Nine uprights a year, please, three for each wind sensor. They hold the upper half of its measuring cage over the lower half.

Each upright joins two bent tubes, 10 mm outside and 8 mm inside, whose open ends face each other on one vertical line. Taking the lower tube's end as datum, the upper one's is at 190 mm. That distance sets the length of the sound paths, so the part must hold it without measuring at assembly. The last 18 mm of each tube is straight. A ferrule, bored to suit, covers the lower joint.

One lead, 1.1 mm across, runs through from tube to tube. The upper half weighs about 0.2 kg, shared by three uprights; the rated wave load is taken lower down. The part stands in the measured wind, so keep it no thicker than the tubes. Salt spray, rinsed after use.

The 190 mm must come from the part itself, so each end has a shoulder that stops against the bent tube. That calls for turning, from drawn aluminium tube of 9 mm outside and 6 mm inside.

The shoulders are 190 mm apart. Beyond each, a spigot 7.8 mm across and 12 mm long enters the tube's 8 mm bore, with 0.1 mm all round for adhesive. Its tip is chamfered 0.3 mm to start it. The spigot's wall is 0.9 mm, the thinnest place, which is ample for a third of 0.2 kg.

At 9 mm the strut is a little slimmer than the tubes it joins, so it shades the wind no more than they do. The 6 mm bore runs straight through for the lead. Dark paint protects the outside.

CAD program (build123d, mm):

```python
"""Strut."""

from build123d import *

SLIP = 0.2
CAGE_HALF = 133
SPAR_D = 10
SPAR_WALL = 1
SPAR_BEND, SPAR_LEG = 20, 18  # the bent tubes' bend radius, and the straight end beyond it
STRUT_D, STRUT_WALL, STRUT_SPIGOT = 9, 1.5, 12
STRUT_L = 2 * (CAGE_HALF - SPAR_BEND - SPAR_LEG)


def half_section(*points):
    """The (radius, z) outline of a turned piece."""
    with BuildSketch(Plane.XZ) as section:
        with BuildLine():
            Polyline(*points, close=True)
        make_face()
    return section.sketch


bore, spigot = STRUT_D / 2 - STRUT_WALL, (SPAR_D - SLIP) / 2 - SPAR_WALL
end = [(bore, -STRUT_SPIGOT), (spigot - 0.3, -STRUT_SPIGOT), (spigot, 0.3 - STRUT_SPIGOT), (spigot, 0), (STRUT_D / 2, 0)]
with BuildPart() as strut:
    revolve(half_section(*end, *[(r, STRUT_L - z) for r, z in end[::-1]]), Axis.Z)

result = strut.part
```
